Two equal rollers stretch the film in a pallet wrapper, one turning three times as fast as the other, and this is the covering that grips the film. Each roller is a steel tube, 60 mm outside and 530 mm long, with a weld seam round both ends. The film is 500 mm wide, and its lower edge runs 4 mm above the tube's lower end. It pulls with about 150 N at the surface and must not slip. The fast roller turns at 480 rpm and has to deliver at least 95 m of film a minute. The rollers' axes are 121 mm apart. 1,000 a year, for indoor use.

Bare steel would let the film slip, and at 60 mm it would deliver only pi x 0.060 x 480 = 90 m/min. A rubber covering 70 mm across brings that to 106 m/min and leaves 51 mm between the rollers for the film.

It is a plain length of extruded NBR hose, 522 mm long on the tube. A constant section needs no mould, and both rollers take the same piece, so only their speeds set the stretch.

The hose is smaller than its place on the tube: its bore is 58 mm and its outside 68 mm. A bore of 60.1 mm would slide over the tube and leave a thin gap for adhesive, but extruded hose can't keep to that: its bore varies by about 1 mm either way, so one piece would jam and the next sit loose, and each has to pass a weld seam first. The model below shows the hose as it is cut, before it is stretched. It is blown up with compressed air and pushed on over wet adhesive; it always sits tight, and on the tube it again measures close to 70 mm. Stretched by 3% in girth, it draws up by about half that in length, or 8 mm, so it is cut to 540 mm at first and trimmed to 522 mm on the tube, once the adhesive has set. The wall of 5 mm stands up to handling and wear. At each end 4 mm of tube stays bare for the weld seam. The sleeve so begins level with the film's lower edge, with nothing to spare there, and ends 22 mm above the upper one. Stretched film grows narrower, which helps at the lower edge.

CAD program (OpenSCAD, mm):

```openscad
// Roller sleeve, as cut and not yet stretched. Its lower end lies on z = 0, which is 4 mm above the tube's lower end.

$fn = 96;
eps = 0.01;

ROLLER_TUBE = [60, 2];
ROLLER_Z = [1142, 1672];
ROLLER_D = 70;  // over the sleeve, once it is on the tube
// the hose is that much smaller across than on the tube, and that much longer until it is trimmed there
SLEEVE_STRETCH = 2;
SLEEVE_SPARE = 18;

// A washer, spacer, sleeve or bearing ring; also a coil spring at its fitted length.
module ring(bore, outside, high) {
    difference() {
        cylinder(d = outside, h = high);
        translate([0, 0, -eps])
            cylinder(d = bore, h = high + 2 * eps);
    }
}

ring(ROLLER_TUBE[0] - SLEEVE_STRETCH, ROLLER_D - SLEEVE_STRETCH, ROLLER_Z[1] - ROLLER_Z[0] - 8 + SLEEVE_SPARE);
```
